A housing for two depth cameras, low on the front of an indoor robot. 200 a year.

- Datum: midway between the camera centres, on the robot's midplane.
- Cameras: 64 mm to each side, turned 12 degrees outward and 25 degrees up. Each case is 68 x 14 x 11 mm, with a 63 x 11 mm nose that needs a clear view.
- Each camera has two lugs, 2 mm thick, with 3.4 mm holes, 12 mm either side of its centre and 11 mm below it, flush with the back of the case.
- It stands on a sloping shelf that passes 19 mm under the datum and falls forward at 30 degrees. Cable openings lie under the cameras, 47 to 83 mm from the midplane, and reach from 14.5 mm behind the datum to 23 mm ahead.
- Two 3.4 mm holes reach the shelf's surface 22 mm either side of the midplane, 2.7 mm behind and 17.5 mm below the datum. They point forward and 15 degrees up.
- The robot's foremost line is 44 mm ahead.
- Feet and bags knock it; mist settles on it.

Each camera needs a window and two screw bosses square to its own line of sight, and the fixing screws come in at a third angle. A mould would need slides for all of these. At 200 a year I print the pod in PA12, which needs no tool and takes knocks, then seal and paint it against the mist.

It is a hood with 2 mm walls and a curved front, open below towards the cables. The underside is cut to the shelf's slope, and a back wall closes the rear. The nose ends about 30 mm ahead of the datum, behind the robot's foremost line.

The windows are 64 x 12 mm, which leaves 0.5 mm round each camera's nose. The 7 mm camera bosses stand in front of the lugs, so the cameras go in from below and behind, through the open underside. Two 8 mm bosses take the screws from the shelf. All have 2.3 mm holes for 2.9 mm thread-forming screws. Two 5 mm ports lie low in the front.

The pod's front curves back towards the sides. The cable openings reach 23 mm ahead of the datum, so the pod as drawn doesn't cover them: up to 7 mm of each lies bare ahead of it, where liquid can run into the robot. So I've asked the shelf's designer to end the openings 10 mm ahead, which must be done before the pod is made. The inside of the pod's front wall passes 12.3 mm ahead at their outer corners, and will then cover them with 2.3 mm to spare. The cables leave the cameras about 3 mm ahead of the datum, so they still pass.

The model, in build123d:

```python
"""Camera pod. The brief's datum lies at (0, -202.5, 231); x runs across the robot, y to its rear and z up."""

from functools import cache
from math import cos, radians, sin
from build123d import *

SIDES = (-1, 1)
PILOT = {2.9: 2.3, 3.5: 2.8, 4.2: 3.3}  # for thread-forming screws
RIDGE_Z = 232
LEAN, ARCH_Y = 15, -230
ARCH = Plane((0, ARCH_Y, 0), x_dir=(1, 0, 0), z_dir=(0, -cos(radians(LEAN)), sin(radians(LEAN))))
LOWER_SEAM = 300
SILL = RIDGE_Z / cos(radians(LEAN))
CHIN_H = 60
CHIN_CREASE = 180
POD_HALF, POD_NOSE, POD_CORNER, POD_FLOOR, POD_TOP, POD_SLOPE, POD_WALL = 126, -232, -206, 190, 247, 14, 2
POD_SCREWS = [(22, 214)]
POD_SEAT = 16
POD_PORTS, POD_PORT_D = [(15, 206)], 5
CAMERA_AT, CAMERA_SPLAY, CAMERA_SIZE, CAMERA_WINDOW = (64, -202.5, 231), 12, (68, 14, 11), (64, 12)
CAMERA_PITCH = 25  # they see from 15 degrees down to 65 up: the floor from 0.9 m on, a table's edge to within 0.25 m
CAMERA_LUGS, LUG_T, CAMERA_BACK = [(-12, -11), (12, -11)], 2, -CAMERA_SIZE[2] / 2


def level(z):
    return Plane.XY.offset(z)


def patch(plane, x0, x1, y0, y1, r=0):
    """A rectangle by its edges, with round corners."""
    with BuildSketch(plane) as s:
        with Locations(((x0 + x1) / 2, (y0 + y1) / 2)):
            Rectangle(abs(x1 - x0), abs(y1 - y0))
        if r:
            fillet(s.vertices(), r)
    return s.sketch


def discs(plane, spots, d):
    with BuildSketch(plane) as s:
        with Locations(*spots):
            Circle(d / 2)
    return s.sketch


def block(plane, size, at=(0, 0), r=0):
    """A rectangle by its size and middle."""
    return patch(plane, at[0] - size[0] / 2, at[0] + size[0] / 2, at[1] - size[1] / 2, at[1] + size[1] / 2, r)


def pairs(spots):
    """Each place, and its mirror image across the robot."""
    return [(side * x, y) for side in SIDES for x, y in spots]


def shelf_plane():
    """The sloping shelf on which the camera pod stands."""
    return Plane(ARCH.from_local_coords((0, SILL, 0)), x_dir=(1, 0, 0), z_dir=ARCH.y_dir * CHIN_H + ARCH.z_dir * (SILL - CHIN_CREASE))


@cache
def pod_body(wall=0):
    half, corner = POD_HALF - wall, POD_CORNER + wall
    with BuildPart() as p:
        with BuildSketch(level(POD_FLOOR)) as s:
            with BuildLine():
                ThreePointArc((-half, corner), (0, POD_NOSE + wall), (half, corner))
                Polyline((half, corner), (half, -150 - wall), (-half, -150 - wall), (-half, corner))
            make_face()
            fillet(s.vertices(), 22 - wall)
        extrude(amount=POD_TOP - POD_FLOOR - wall, taper=POD_SLOPE)
        fillet(p.edges().group_by(Axis.Z)[-1], 4 - wall)
        split(bisect_by=shelf_plane())
        split(bisect_by=ARCH.offset(1))
    return p.part


def camera_place(side):
    """With z along the line of sight."""
    return Location((side * CAMERA_AT[0], *CAMERA_AT[1:]), (0, 0, side * CAMERA_SPLAY)) * Rot(90 - CAMERA_PITCH, 0, 0)


with BuildPart() as p:
    add(pod_body())
    add(pod_body(POD_WALL), mode=Mode.SUBTRACT)
    add(extrude(block(ARCH, (2 * POD_HALF, 2 * LOWER_SEAM)), 1 + POD_WALL, mode=Mode.PRIVATE) & pod_body())
    add(extrude(discs(ARCH, pairs(POD_SCREWS), 8), 2 * CHIN_H, mode=Mode.PRIVATE) & pod_body(POD_WALL / 2))
    extrude(discs(ARCH.offset(POD_SEAT), pairs(POD_SCREWS), PILOT[2.9]), 22, mode=Mode.SUBTRACT)
    extrude(discs(Plane.XZ.offset(-POD_NOSE), pairs(POD_PORTS), POD_PORT_D), -10, mode=Mode.SUBTRACT)
    for side in SIDES:
        seat = Plane(camera_place(side)).offset(CAMERA_BACK + LUG_T)
        add(extrude(discs(seat, CAMERA_LUGS, 7), 20, mode=Mode.PRIVATE) & pod_body(POD_WALL / 2))
        extrude(discs(seat, CAMERA_LUGS, PILOT[2.9]), 10, mode=Mode.SUBTRACT)
        extrude(block(Plane(camera_place(side)), CAMERA_WINDOW, r=5), 20, mode=Mode.SUBTRACT)

result = p.part
```
